A drone's left lift boom hangs under the wing on two M5 studs, and this piece is the hardpoint in the wing. Datum: the front stud's axis, at the top of the boom's saddle.

- Rear stud 182 mm aft. Each stud runs in a 9 mm metal sleeve that takes the clamping, 45 mm long in front and 29.5 mm behind. A 16 mm nut with a 9 × 1.5 mm O-ring sits on top.
- Each stud: 176 N up, 126 N down.
- Spar, 20 mm tube raked 27°: 73 mm aft, 23 mm up. Skins 39 mm apart there, bonded on.
- Electrical socket, entered from below: 123 mm aft, flange seat 7.5 mm up; flange 52 × 13 mm, body 38 × 10 mm, screws 45 mm apart, wires leaving inboard.
- Two 4 mm keys beside the plug, fixed to the boom, 62 mm apart, 4 mm outboard. The plug itself floats 0.5 mm each way.
- A servo lead passes through.
- 100 a year; rain; -30 to +40 °C.

Upright bosses, a slanting spar hole, a stepped socket seat and a side exit for wires would take many set-ups to mill. At 100 a year I print the piece in PA12 powder, 18 mm wide and 233 mm long.

Each stud gets a 16 mm boss, as wide as its nut, down to the saddle. The metal sleeves are bonded into 9.2 mm holes and take the clamping force, so the nylon doesn't creep and loosen the nuts. A groove 13 mm across and 1.2 mm deep squeezes the 1.5 mm O-ring by 20% and keeps out rain.

The socket goes in from below until its flange meets a shoulder, so the push of plugging in bears on solid nylon and not on its two small screws. The key holes are 5 mm: the fixed 4 mm keys get 0.5 mm of clearance all round, as much as the plug can float. Being off-centre, they refuse a boom meant for the other side.

Two windows with 8 mm corners take out material ahead of the spar. The spar is bonded in a 20.2 mm hole, and the servo lead has a 6 mm one.

The model, in build123d:

```python
"""Left boom rib, drawn as the right one and mirrored.

Aircraft frame: x aft from the nose, y along the right wing, z up from the fuselage's axis.
The brief's datum, the front stud's axis at the top of the saddle, is at (537, -454, 11).
"""

import math
from functools import cache
from build123d import *

SIDES = (-1, 1)
BOND, EDGE_BOND = 0.2, 0.16  # glue lines: on faces, and between the wing skins' edges
FAR = 2000
FUSELAGE_ROWS = [(178, 68, 0), (620, 68, 0), (700, 67, -1), (760, 65, -3), (800, 63.5, -4.5), (850, 61, -6.5), (890, 59, -8), (910, 57.5, -9),
                 (930, 54.5, -10), (950, 49.5, -11.5), (990, 39.5, -15.5), (1016, 35, -18), (1084, 35, -18)]  # x, radius, height of the centre
NOSE_X, BODY_R = FUSELAGE_ROWS[0][:2]
TAIL_X, TAIL_R, TAIL_Z = FUSELAGE_ROWS[-1]
APEX_X, SWEEP, ROOT_CHORD, TAPER = 199.5, 0.56, 422.5, 0.1315  # sweep and taper in mm a mm of span
WING_Z, INCIDENCE, DIHEDRAL = 55, 3.3, 1.05
FOIL = {1: (0.177, 0, 0.075), -1: (0.14, -0.15, 0.095)}  # shape terms of the upper and the lower side
REFLEX = (0.125, 0.09)  # shape terms of the reflex, which grows from the seam to the tip and trims the wing with its elevons neutral
SEAM_Y = 211
TIP_Y = 1404.5
ROOT_FILLET = 6
SPAR_SHARE = 0.43
SPAR_D = 20
SPAR_Y = (206, 1382)
SPAR_END_ROOM = 8
SERVO_WAY = 0.5
CONNECTOR_FLANGE, CONNECTOR_BODY, CONNECTOR_GAP, CONNECTOR_SCREWS = (52, 13, 0.8), (38, 10, 5), 6.9, 45
ANGLED_BACK = 12
BOOM_Y = 454
BOOM_Z = -7.5
STUD_X = (537, 719)
STUD_SEAT_Z = (56, 40.5)
NUT_D = 16
CRUSH_D = 9
SEAL_GROOVE = (13, 1.2)
BOOM_RIB_X, BOOM_RIB_WIDTH = (500, 733), 18
SADDLE_TOP = 18.5
BOOM_PLUG_AT = (660, 10.8)
PLUG_FLOAT = 0.5
SIDE_KEY, SIDE_KEYS_APART, SIDE_KEY_OFFSET = (4, 9), 62, 4  # two pegs, outboard of the boom's axis, let it onto its own wing only
WING = {side: Pos(0, 0, WING_Z) * Rot(0, INCIDENCE, 0) * Rot(side * DIHEDRAL, 0, 0) for side in SIDES}
ON_FLOOR = (Align.CENTER, Align.CENTER, Align.MIN)
HANGING = (Align.CENTER, Align.CENTER, Align.MAX)


def block(x=(-FAR, FAR), y=(-FAR, FAR), z=(-FAR, FAR)):
    return Solid.make_box(x[1] - x[0], y[1] - y[0], z[1] - z[0], Plane((x[0], y[0], z[0])))


def about(middle, width):
    return middle - width / 2, middle + width / 2


def rod(start, end, d):
    way = Vector(end) - Vector(start)
    return Solid.make_cylinder(d / 2, way.length, Plane(start, z_dir=way))


def fuselage_at(x):
    """Radius and centre height at x, on curves through the rows that never overshoot them."""
    rows, x = FUSELAGE_ROWS, min(max(x, NOSE_X), TAIL_X)
    k = max(i for i in range(len(rows) - 1) if rows[i][0] <= x)
    step = rows[k + 1][0] - rows[k][0]
    t, values = (x - rows[k][0]) / step, []
    for column in (1, 2):
        rates = [0, *((b[column] - a[column]) / (b[0] - a[0]) for a, b in zip(rows, rows[1:])), 0]
        p, q = (2 * u * v / (u + v) if u * v > 0 else 0 for u, v in (rates[k:k + 2], rates[k + 1:k + 3]))
        values.append((1 + 2 * t) * (1 - t) ** 2 * rows[k][column] + t * t * (3 - 2 * t) * rows[k + 1][column] + step * t * (1 - t) * ((1 - t) * p - t * q))
    return values


def leading_edge(y):
    return APEX_X + SWEEP * y


def chord(y):
    return ROOT_CHORD - TAPER * y


def foil(y, share, face):
    """A point on the inside of the upper (1) or lower (-1) skin."""
    (a, b, c), outboard = FOIL[face], max(y - SEAM_Y, 0) / (TIP_Y - SEAM_Y)
    terms = face * chord(y) * (a + b * share + c * share ** 2) - outboard * chord(TIP_Y) * (REFLEX[0] * share + REFLEX[1] * share ** 2)
    return Vector(leading_edge(y) + share * chord(y), y, math.sqrt(share) * (1 - share) * terms + face * EDGE_BOND / 2)


def camber(y, share):
    return (foil(y, share, 1) + foil(y, share, -1)) / 2


def skin_point(y, t, face, out, flared):
    """The point so far outside the foil, at the root t of the chord's share; flared, it swells into the fillet at the fuselage."""
    point = foil(y, t * t, face)
    run = foil(y, (t + 1e-5) ** 2, face) - point
    normal = Vector(-run.Z * face, 0, run.X * face).normalized() if t else Vector(-1, 0, 0)
    moved = point + normal * out
    if flared:
        place = (WING[1] * Pos(point)).position
        radius, centre = fuselage_at(place.X)
        reach = math.hypot(place.Y, place.Z - centre)
        swell = 2 * ROOT_FILLET / (1 + math.exp((reach - radius) / ROOT_FILLET)) * (place.Y / reach) ** 2
        moved += (normal * (1 - t ** 12) + Vector(t ** 12, 0, 0)) * swell
    return moved


def foil_curve(y, face, out, flared=False, bevel=0):
    last, steps = 1 + (min(out, 0) * 6 - bevel / 2) / chord(y), 14  # what lies inside the skins ends short of the trailing edge
    at = lambda k: skin_point(y, last * k / steps, face, out, flared)
    ends = [(at(0.01) - at(0)) * 100, (at(steps) - at(steps - 0.01)) * 100]
    return Edge.make_spline([at(k) for k in range(steps + 1)], ends, parameters=list(range(steps + 1)), scale=False)


def lines(*points):
    return [Edge.make_line(a, b) for a, b in zip(points, points[1:]) if (a - b).length > 1e-6]


def wing_section(y, out):
    upper, lower = foil_curve(y, 1, out), foil_curve(y, -1, out)
    return Wire([upper, *lines(upper @ 1, lower @ 1), lower, *lines(lower @ 0, upper @ 0)])


def wing_body(start, end, out=-BOND):
    return Solid.make_loft([wing_section(y, out) for y in (start, end)], ruled=True)


def spar_room():
    return rod(SPAR_ENDS[0], SPAR_ENDS[1] + SPAR_WAY * SPAR_END_ROOM, SPAR_D + BOND)


SPAR_ENDS = [camber(y, SPAR_SHARE) for y in SPAR_Y]
SPAR_WAY = (SPAR_ENDS[1] - SPAR_ENDS[0]).normalized()


@cache
def make_right_boom_rib():
    """The hardpoints of both studs and the seat of the boom's socket, in the aircraft frame"""
    (length, width, _), shoulder = CONNECTOR_BODY, BOOM_PLUG_AT[1] + CONNECTOR_GAP + CONNECTOR_FLANGE[2]
    with BuildPart() as part:
        add(WING[1] * wing_body(*about(BOOM_Y, BOOM_RIB_WIDTH)) & block(x=BOOM_RIB_X))
        with BuildSketch(Plane.XZ.offset(-BOOM_Y)):
            with Locations((STUD_X[0] + 33, 34.5)):
                RectangleRounded(40, 28, 8)
            with Locations((STUD_X[0] - 23, 36)):
                RectangleRounded(20, 26, 8)
        extrude(amount=BOOM_RIB_WIDTH, both=True, mode=Mode.SUBTRACT)
        with Locations((BOOM_PLUG_AT[0], BOOM_Y, shoulder)):  # the socket goes in from below, and its flange bears up on a shoulder
            Box(CONNECTOR_FLANGE[0] + 0.6, CONNECTOR_FLANGE[1] + 0.6, 20, align=HANGING, mode=Mode.SUBTRACT)
            Box(length + 0.4, width + 0.4, ANGLED_BACK + 0.5, align=ON_FLOOR, mode=Mode.SUBTRACT)
            with Locations((0, -width, 2.5)):  # its wires leave inboard
                Box(length + 0.4, 2 * width, ANGLED_BACK - 2, align=ON_FLOOR, mode=Mode.SUBTRACT)
            with GridLocations(CONNECTOR_SCREWS, 0, 2, 1):
                Cylinder(0.85, 14, mode=Mode.SUBTRACT)
            with Locations((0, SIDE_KEY_OFFSET, 1)), GridLocations(SIDE_KEYS_APART, 0, 2, 1):
                Cylinder(SIDE_KEY[0] / 2 + PLUG_FLOAT, 20, align=HANGING, mode=Mode.SUBTRACT)
        for x, top in zip(STUD_X, STUD_SEAT_Z):
            add(rod((x, BOOM_Y, BOOM_Z + SADDLE_TOP), (x, BOOM_Y, top), NUT_D))
            add(rod((x, BOOM_Y, 0), (x, BOOM_Y, FAR), CRUSH_D + BOND), mode=Mode.SUBTRACT)
            add(rod((x, BOOM_Y, top - SEAL_GROOVE[1]), (x, BOOM_Y, FAR), SEAL_GROOVE[0]), mode=Mode.SUBTRACT)
            add(rod((x, BOOM_Y, top), (x, BOOM_Y, FAR), NUT_D + 0.8), mode=Mode.SUBTRACT)
        add(WING[1] * spar_room(), mode=Mode.SUBTRACT)
        add(WING[1] * rod(*(camber(y, SERVO_WAY) for y in about(BOOM_Y, 2 * BOOM_RIB_WIDTH)), 6), mode=Mode.SUBTRACT)  # the servo's lead
    return part.part


piece = make_right_boom_rib()

with BuildPart() as part:
    add(piece.mirror(Plane.XZ))

result = part.part
```
